Design the arm through which a toothed belt pulls the bridge of a measuring machine. Measure x leftward from the granite table's vertical flank, z from the guide's top face, y rearward from mid-saddle.

The saddle offers a flat cheek leaning 25° from the vertical, its lower end nearer the flank at x = 37.7, z = -65. It has M5 threads at (58.8, -19.9) and (41.9, -56.2), each at y ±12. The belt's spring leaf, 24 mm wide, needs a vertical face at x = 34.1, with M3 screws at y = 10, z = -92 and -108. It pulls along y with up to 150 N.

At the ends of travel 20 mm buffers, centred on x = 22.5, z = -136, meet the arm 20 mm either side of y = 0, with up to 600 N. Inductive limit switches on the flank, 10 mm high at the same z, sense it from up to 3 mm and must never be struck. Yearly need: 300.

The arm has to leave a slanted face, pass under the cheek's lower end and hang beside the table. I mill it as one cranked profile from 6061-T6 plate; a bolted pair of pieces would add a joint in the path of the buffer's blow.

The buffers fix its width at 40 mm. The head is 16 mm thick and lies on the cheek under four M5 screws. The hanging part is 23 mm thick: its left side is the leaf's seat, and its right side stops 11 mm from the flank, which passes the switches with 1 mm to spare and still trips them.

A 600 N hit acts 65 mm below the bend. On a 23 × 40 mm section that is 600 × 65 / 6,130 = 6 MPa. The bend itself is thinner, 13.5 mm between its inner corners, and the hit twists it from some 60 mm below: 600 × 60 / (0.27 × 40 × 13.5²) = 18 MPa in shear, where 6061-T6 yields at about 160. So stiffness and the neighbours set the sizes, not strength. The arm ends 2 mm below the buffer's edge, so the whole buffer face lands on metal. Rounded inner corners suit the end mill.

The part in CadQuery (millimetres):

```python
"""Y arm. Takes the belt's pull, passes over the limit switches and meets the buffers.

Here x runs rightward from the guide's right-hand top edge, so the table's flank lies at x = -60.0; y and z are the brief's.
"""

import math
import cadquery as cq

BOTH = (-1, 1)
RAIL_X, RAIL_TOP, RAIL_W, RAIL_H, DOVETAIL = -295, 800, 95, 75, 25        # section of the guide
TABLE_LEFT = RAIL_X - RAIL_W + RAIL_H * math.tan(math.radians(DOVETAIL))
PAD_GAP = 2
PAD_SIZES = {"Large pad": (63, 16, 0.015), "Pad": (50, 16, 0.012), "Small pad": (38, 13, 0.01)}
WALL, GAP = 12, PAD_SIZES["Pad"][1] + PAD_GAP
Y_ARM_W = 40
Y_STOP_Z = 664
ARM_SEAT, ARM_T, ARM_KNEE_Z = 64, 16, -83
DRIVE_STAND = 50
MAIN_TEETH = 30
MAIN_PITCH = 3
MAIN_BACK = 0.8
MAIN_R = MAIN_TEETH * MAIN_PITCH / math.tau
LEAF_T = 0.8
CLAMP_HOLES = 8
LEAF_SEAT = MAIN_R + MAIN_BACK + LEAF_T               # from the shafts to the face that carries the leaf
Y_BELT_Z = 700
BUFFER = 20
SWITCH_H = 10
SWITCH_GAP = 1
PITCH = {3: 0.5, 4: 0.7, 5: 0.8, 6: 1, 8: 1.25, 12: 1.75}
CLEARANCE = {3: 3.4, 4: 4.5, 5: 5.5, 6: 6.6, 8: 9}


def tan(angle):
    return math.tan(math.radians(angle))


SLANT_COS, SLANT_SIN = math.cos(math.radians(DOVETAIL)), math.sin(math.radians(DOVETAIL))
SLANT_OUT = (-SLANT_COS, 0, -SLANT_SIN)


def on_slant(down, out, y=0):
    """A point beside the guide's dovetail face, from its top edge."""
    return (-RAIL_W - out * SLANT_COS + down * SLANT_SIN, y, -out * SLANT_SIN - down * SLANT_COS)


Y_CLAMP = (TABLE_LEFT - DRIVE_STAND - RAIL_X, Y_ARM_W / 2 - 10, Y_BELT_Z - RAIL_TOP)
DOG = SWITCH_H + SWITCH_GAP


def hanging_arm(x, bottom, width):
    """Lies on the saddle's slanted cheek, and reaches round its toe and down beside the granite."""
    seat_out, (left, right) = GAP + WALL, x
    head_x, _, head_z = on_slant(0, seat_out)
    toe_x, _, toe_z = on_slant(ARM_SEAT, seat_out)
    shoulder_x, _, shoulder_z = on_slant(0, seat_out + ARM_T)
    knee_x = shoulder_x + (shoulder_z - ARM_KNEE_Z) * tan(DOVETAIL)
    # a third number rounds that corner
    corners = [(head_x, head_z), (toe_x, toe_z, 5.1), (right, toe_z, 3), (right, bottom), (left, bottom), (left, ARM_KNEE_Z, 5.1),
               (knee_x, ARM_KNEE_Z, 3), (shoulder_x, shoulder_z, 3)]
    body = cq.Workplane("XZ").polyline([corner[:2] for corner in corners]).close().extrude(width / 2, both=True)
    for u, v, radius in (corner for corner in corners if len(corner) == 3):
        body = body.edges("|Y").edges(cq.selectors.NearestToPointSelector((u, 0, v))).fillet(radius)
    return body


leaf_face = Y_CLAMP[0] + LEAF_SEAT
arm = hanging_arm((leaf_face, TABLE_LEFT - RAIL_X - DOG), Y_STOP_Z - RAIL_TOP - BUFFER / 2 - 2, Y_ARM_W)

# clearance holes for the M5 screws, 8 and 48 down the slant
cheek = cq.Plane(origin=on_slant((8 + 48) / 2, GAP + WALL + ARM_T), xDir=(0, 1, 0), normal=SLANT_OUT)
arm = (
    arm.copyWorkplane(cq.Workplane(cheek))
    .rarray(Y_ARM_W - 16, 48 - 8, 2, 2)
    .hole(CLEARANCE[5], ARM_T + 0.5)
)

# blind tapped holes for the leaf's M3x8 screws
leaf = cq.Plane(origin=(leaf_face, Y_CLAMP[1], Y_CLAMP[2]), xDir=(0, 1, 0), normal=(-1, 0, 0))
arm = (
    arm.copyWorkplane(cq.Workplane(leaf))
    .pushPoints([(0, s * CLAMP_HOLES) for s in BOTH])
    .hole(3, math.ceil(8 + 3.5 * PITCH[3]) - LEAF_T)
)

result = arm
```
